- Separates two pellet beds in a tube of 38 mm bore. One bed's near end is at about 265 C, the other should stay near 150 C.
- Passes no more than 15 W of heat between them.
- Makes the gas, 1 L/min at most, flow close along the tube's wall, which is cooled.
- Pellets are 2.5 mm across and 4 long, and must not get past.
- A spring presses the beds and this piece together with 26 to 58 N; it has to slide in the tube as they settle.
- Takes up to 35 mm of the tube's length.
- Very pure gas: nothing may give off vapour.
- 500 a year.

Steatite suits the heat limit. A body 35.5 mm across and 30 long, at 2.5 W/mK, passes 0.08 W/K, or about 9 W at 115 K. Solid stainless steel would pass about 61 W. Steatite also gives nothing off into the gas.

It is pressed and fired, which favours one plain section along the whole length, with 0.5 mm chamfers at the ends. Three rounded ribs centre it and leave a 1.25 mm gap for the gas along the wall.

Firing varies by about 1%, so the ribs have 0.35 mm of play a side: a piece 1% large still slides. Pushed over against two ribs, the gap opens to about 1.9 mm at nominal size, less than a pellet. A piece 1% small could open it to nearly 2.5 mm, so undersize pieces must be sorted out.

The model, in OpenSCAD:

```openscad
// Diverter.

$fn = 96;

INNER_D = 40;
INNER_WALL = 1;
BED_D = INNER_D - 2 * INNER_WALL;
DIVERTER_D = 35.5;
DIVERTER_L = 30;
DIVERTER_RIB = 3;
DIVERTER_PLAY = 0.35;
CHAMFER = 0.5;

// Upright cylinder with both rims chamfered
module chamfered_cylinder(r, h, c) {
    rotate_extrude()
        polygon([
            [0, 0], [r - c, 0], [r, c],
            [r, h - c], [r - c, h], [0, h]
        ]);
}

module diverter() {
    union() {
        chamfered_cylinder(DIVERTER_D / 2, DIVERTER_L, CHAMFER);
        for (a = [90, 210, 330])
            rotate([0, 0, a])
                translate([BED_D / 2 - DIVERTER_PLAY - DIVERTER_RIB, 0, 0])
                    chamfered_cylinder(DIVERTER_RIB, DIVERTER_L, CHAMFER);
    }
}

diverter();
```
